The steering of a three-wheeled warehouse robot turns on this pin. Heights are from the top face of the steering support.

- Support: steel plate 8 mm thick under the datum, with a 24.5 mm hole. The pin is fixed to it.
- Two sealed ball bearings, 25 x 52 x 15, stand in a fixed housing. The lower starts at 34, the upper ends at 114, and a loose spacer keeps their inner rings 50 apart. The inner rings measure 33.6 outside.
- Below the lower bearing there is room for 50 mm diameter; above the upper one, 60 mm of height.
- Three leads of 3 mm must pass from above to below, and twist with the steering, 35° each way.
- Worst load: a level blow of 4 kN, 16 below the datum.
- 300 a year.

The blow acts 57.5 mm below the lower bearing's middle, so the pin sees 230 N m there. With a 10 mm bore for the leads, the 25 mm section has 1,495 mm³: 154 MPa. S355 bar this thick yields at 335 to 345 MPa, so it carries that with a factor of 2.2.

It is turned from bar. A 24 mm spigot stands in the support's hole and is welded. Above it a 40 mm collar stiffens the overhang and gives the weld a broad foot. A 32 mm shoulder then meets the lower bearing, touching only its inner ring.

The seat is 24.98 mm, so the bearings slide on. It stops 0.5 mm short of the upper bearing's top, so a washer and an M20 locknut clamp rings and spacer, not the pin's own step. The leads' bore goes right through and leaves the thread a sound wall. Both its mouths are rounded to a 1 mm radius, because sharp edges would chafe the leads as they twist. Seat and thread are masked when the support is painted.

The part in CadQuery (millimetres):

```python
"""Kingpin. z = 0 is the underside of the steering support, 8 below the top face that the brief measures from."""

import cadquery as cq

SUPPORT_T = 8
# A half section (radius, z) with its chamfers drawn out.
KINGPIN = [
    (5, 0),
    (12 - 0.5, 0), (12, 0.5),
    (12, SUPPORT_T),
    (20, SUPPORT_T),
    (20, 36 - 1), (20 - 1, 36),
    (16, 36),
    (16, 42),
    (12.49, 42),
    (12.49, 121.5 - 0.5), (12.49 - 0.5, 121.5),
    (10, 121.5),
    (10, 152 - 1.5), (10 - 1.5, 152),
    (5, 152),
]

part = (
    cq.Workplane("XZ")
    .polyline(KINGPIN)
    .close()
    .revolve(360, (0, 0, 0), (0, 1, 0))
    .edges(cq.selectors.RadiusNthSelector(0))
    .fillet(1)  # both mouths of the bore, so that they don't chafe the leads
)

result = part
```
